The cord of a hair straightener turns freely where it enters the body; this part is what turns. Sizes in mm, x inward from the body's rear face, all about the cord's axis.
- Cord: sheath Ø5.5 ending at x 2, two cores Ø1.9, each welded inside its brass ring.
- Rings 3.5 long, 0.5 thick: Ø8 from x 4.7, Ø6 from x 10.8. Spring contacts slide on them all the way round.
- Rear opening Ø9; beside it the wall's inner face comes to x 3.0.
- An inner bearing, bore Ø5.85, lies at x 8.85–10.15. A screw column starts at x 15.2.
- A flexible guard is moulded over the part outside the body, up to Ø12.6, and must turn with it. It also covers 30 mm of sheath, to which it fuses: this anchors the cord.
- The cord is pulled and pushed with 30 N; neither may reach the contacts.
- It insulates mains. 200,000 a year.

Moulding the part straight over sheath, cores and rings sets all of them in place at once and insulates the joints. The smooth sheath could still slip in the hard plastic, so the cord's pull goes through the guard, which is fused to the sheath, and not through the welds. Glass-filled, flame-retardant PBT is stiff enough to run as a bearing.

An 8.6 mm neck turns in the rear opening and a 5.6 mm nose in the inner bearing. Just inside the wall is an 11 mm flange, 1.1 mm thick. A pull shears it over π × 8.6 × 1.1 = 30 mm², so 30 N gives 1 MPa on average. A push is taken by the shoulder at x 8.7, which meets the bearing after 0.15 mm.

The rings stand 0.2 mm above the plastic. The contacts then touch only brass, and the mould has an edge to close on.

Outside the body the tail ends in a 10.4 mm disc with two notches, 2.5 mm wide. The guard flows behind the disc, which holds it along the axis, and into the notches, which turn the two together.

CAD program (CadQuery, mm):

```python
"""Rotor. Moulded over sheath, cores and rings. It turns in the rear wall and the inner bearing; its flange takes a pull on the cord, its shoulder a push."""

import cadquery as cq

WEB = 1
CORD_D = 5.5
COLLAR_L = 3.6
GUARD_L = 33
NECK_D, FLANGE_D, FLANGE_X, FLANGE_T, KEY_D = 8.6, 11, 3.2, 1.1, 10.4
RINGS = {"live": (4.7, 8), "neutral": (10.8, 6)}  # start and diameter
RING_L = 3.5
RING_T = 0.5
CORE_D = 1.9
RING_PROUD, THRUST_X, ROTOR_END = 0.2, 8.7, 15  # the rings over the rotor; its shoulder, 0.15 short of the inner bearing; its nose
SHEATH_END, STRAND_D, CORE_Z = 2, 1, (1.4, -0.3)


def turned(*points):
    """A solid about the cord's axis, from (x, diameter) pairs."""
    return (
        cq.Workplane("XY")
        .polyline([(x, d / 2) for x, d in points])
        .close()
        .revolve(360, (0, 0, 0), (1, 0, 0))
    )


def cord_end():
    """The stripped cord with its two rings, as it is laid in the rotor's mould.

    Each core is spot-welded inside its ring while that is still loose and open at both ends."""
    end = turned((-2 * GUARD_L, 0), (-2 * GUARD_L, CORD_D), (SHEATH_END, CORD_D), (SHEATH_END, 0))
    for (x, d), side, height in zip(RINGS.values(), (1, -1), CORE_Z):
        core = (
            cq.Workplane("YZ", origin=(SHEATH_END, 0, height))
            .circle(CORE_D / 2)
            .extrude(x + RING_L / 2 + STRAND_D - SHEATH_END)
        )
        strand = (
            cq.Workplane("XY", origin=(x + RING_L / 2, 0, height))
            .circle(STRAND_D / 2)
            .extrude(side * ((d - RING_T) / 2 - height))
        )
        end = end.union(core).union(strand).union(ring(d).translate((x, 0, 0)))
    return end


def ring(d):
    return turned((0, d - 2 * RING_T), (0, d), (RING_L, d), (RING_L, d - 2 * RING_T))


d0, d1 = [d - 2 * RING_PROUD for _, d in RINGS.values()]
tail, face = WEB - COLLAR_L, FLANGE_X + FLANGE_T
rotor = turned(
    (tail, 0), (tail, KEY_D), (tail + WEB, KEY_D), (tail + WEB, NECK_D), (FLANGE_X, NECK_D), (FLANGE_X, FLANGE_D), (face, FLANGE_D),
    (face, d0), (THRUST_X, d0), (THRUST_X, d1), (ROTOR_END, d1), (ROTOR_END, 0),
).cut(cord_end())
# the guard fills these notches, and turns the rotor by them
notches = cq.Workplane("XY", origin=(tail + 1.6 / 2, 0, 0)).box(1.6, 2.5, 2 * KEY_D)

result = rotor.cut(notches)
```
